A coloured inlay for the left half of a round jet head, 136 mm across, that turns on top of a pool cleaner in sun and chlorinated water. It lies in a seat 1.2 mm deep in the head's gently domed top, about 160 mm above the pool floor. From the head's axis, y to the nozzle, the seat is bounded outside by an arc of 65.7 mm radius from (−29.3, −58.8) to (−45.6, 47.3) and a straight line on to (−30.3, 62.8), and inside by a curve through (−26.4, −44.8), (−49.9, −2) and (−29.8, 58). Straight lines close both ends, and the two front corners are rounded to 2.7 mm. It offers two round holes of 3.2 mm at (−38, −45) and (−40, 42), and two slots 8.6 mm wide at 164° and 202°. Each slot spans radii from 61.2 to 63.55 mm, and the wall outside it ends in an undercut at 150 mm height. The inlay must stay on through parcel drops and show no fastening; 100,000 a year.

Nothing loads this inlay except knocks and fingernails, so it only has to snap in and stay put. It is moulded in ASA, whose colour lasts in the sun.

The plate is 1.8 mm thick: 1.2 mm lies in the seat and 0.6 mm stands proud, with a rounded edge. It follows the dome and keeps 0.2 mm to the seat's border. For this its straight front end is set back by 0.12 mm at the inner corner and 0.25 mm at the outer one. Without the setback the gap there would shrink from just under 0.1 mm at the inner corner to nothing, and the outer corner would overlap the border by 0.03 mm. Two 3 mm pegs locate it in the round holes.

Two tabs, 8 mm wide, go down through the slots and catch under the wall with barbs that overlap it by 0.8 mm. Long thin tabs bend rather than break when they snap in. Above each barb the plate has a notch in its rim, 8.4 mm wide. Through it the upper mould half reaches the barb's catching face, so the mould needs no side cores.

The model, in build123d:

```python
"""Left trim."""

from functools import cache
from math import cos, radians, sin, tan
from build123d import *

CUT, KEEP = Mode.SUBTRACT, Mode.INTERSECT
DRAFT = 0.6
HEAD_R = 68
CROWN, CROWN_ACROSS = [(-75, 159), (-38, 160.8), (0, 161.3), (25, 161.6), (50, 162.5), (78, 163.8)], 1250  # y, z; radius across
TRIM_INNER = [(26.5, -45), (37.4, -35), (45, -23.5), (49.5, -9), (49.5, 5), (45.4, 17.4), (38, 30), (31.5, 46), (30, 58)]
TRIM_R, TRIM_TABS, TRIM_PEGS, CATCH_R, CATCH_Z = 65.5, (-22, 16), [(38, -45), (40, 42)], 63.6, 150


def flipped(shape):
    return shape.mirror(Plane.YZ)


def moved_in(points, inset, closed=True):
    """Points of an anticlockwise curve, each moved to its left."""
    curve = Edge.make_spline([Vector(p) for p in points], periodic=closed)
    return [Vector(p) + Vector(0, 0, 1).cross(curve.tangent_at(Vector(p))) * inset for p in points]


def polygon(points, z=0, r=0, inset=0):
    """An anticlockwise polygon at height z with round corners."""
    corners = []
    for a, b, c in zip(points[-1:] + points[:-1], points, points[1:] + points[:1]):
        m, n = (Vector(0, 0, 1).cross(Vector(q) - Vector(p)).normalized() for p, q in ((a, b), (b, c)))
        corners.append(Vector(*b, z) + (m + n) * (inset / (1 + m.dot(n))))
    face = Face(Wire.make_polygon(corners))
    return face.fillet_2d(r - inset, face.vertices()) if r > max(inset, 0) else face


def drawn(points, z0, z1, r=0, draft=DRAFT, inset=0):
    """A polygon drawn from z0 to z1, narrowing by its draft."""
    lean = abs(z1 - z0) * tan(radians(draft))
    face = polygon(points, z0, r, inset)
    if not draft:
        return Solid.extrude(face, (0, 0, z1 - z0))
    if r and r - inset - lean > 0.2:
        return Solid.extrude_taper(face if z1 > z0 else -face, (0, 0, z1 - z0), draft, False)
    return Solid.make_loft([face.outer_wire(), polygon(points, z1, r and r + lean, inset + lean).outer_wire()], True)


def block(x0, x1, y0, y1, z0, z1, r=0, draft=DRAFT, inset=0):
    return drawn([(x0, y0), (x1, y0), (x1, y1), (x0, y1)], z0, z1, r, draft, inset)


def pins(places, d, z0, z1, draft=DRAFT):
    """Round bosses or holes, d across at z0, narrowing towards z1."""
    high = abs(z1 - z0)
    planes = [Plane((x, y, z0), z_dir=(0, 0, z1 - z0)) for x, y in places]
    return [Solid.make_cone(d / 2, d / 2 - high * tan(radians(draft)), high, p) if draft else Solid.make_cylinder(d / 2, high, p) for p in planes]


@cache
def crown(drop=0):
    """All that lies under the head's top face, lowered by drop."""
    sections = []
    for y, z in CROWN:
        a, b, c = ((x, y, z - drop - x * x / (2 * CROWN_ACROSS)) for x in (-80, 0, 80))
        sections.append(Wire([Edge.make_three_point_arc(a, b, c), *Wire.make_polygon([c, (80, y, 130), (-80, y, 130), a], close=False).edges()]))
    return Solid.make_loft(sections)


def trim_outline(grow, z0, z1):
    inner = [(p.X, p.Y) for p in moved_in(TRIM_INNER, grow, False)]
    # the seat is this outline grown by 0.2; the trim's straight front end is set back, most at its outer corner, to keep that gap too
    back = 0.2 - grow
    inner[0] = (inner[0][0] + 0.53 * back, inner[0][1] + 0.38 * back)
    turn = radians(1.13 * back - 63.5)
    r = TRIM_R + grow
    with BuildPart() as prism:
        with BuildSketch(Plane.XY.offset(z0)) as outline:
            with BuildLine():
                edge = Spline(*inner)
                front, rear = (r * cos(turn), r * sin(turn)), (r * cos(radians(46)), r * sin(radians(46)))
                Line(edge @ 0, front)
                ThreePointArc(front, (r, 0), rear)
                Polyline(rear, (30.5 - grow, 62.3 + 2.4 * grow), edge @ 1)
            make_face()
            fillet([v for v in outline.vertices() if v.Y < -40], 2.5 + grow)
        extrude(amount=z1 - z0)
    return prism.part


def at_tabs(shape):
    return [Rot(0, 0, a) * shape for a in TRIM_TABS]


def make_right_trim():
    """Lies in a seat of the head's top, on two pegs and two barbed tabs."""
    with BuildPart() as under:
        with BuildSketch(Plane.XZ):
            face = CATCH_R - 0.15
            Polygon((face - 1.1, CATCH_Z - 2), (face, CATCH_Z - 2), (face + 0.95, CATCH_Z - 0.5), (face + 0.95, CATCH_Z - 0.05), (face, CATCH_Z - 0.05), (face - 0.2, 165), (face - 1.5, 165), align=None)
        tab = extrude(amount=4, both=True, mode=Mode.PRIVATE)
        add(at_tabs(tab & block(50, 70, -4, 4, 165, 140)) + pins(TRIM_PEGS, 3, 165, 154.5))
        add(crown(0.3), mode=KEEP)
    with BuildPart() as trim:
        add(trim_outline(0, 150, 170))
        add(crown(-0.6), mode=KEEP)
        fillet([e for e in trim.edges() if e.bounding_box().min.Z > 155], 0.6)
        add(crown(1.2), mode=CUT)
        add(at_tabs(block(CATCH_R - 0.25, HEAD_R, -4.2, 4.2, 150, 170, 0, 0)), mode=CUT)
        add(under.part)
    return trim.part


with BuildPart() as trim:
    add(flipped(make_right_trim()))

result = trim.part
```
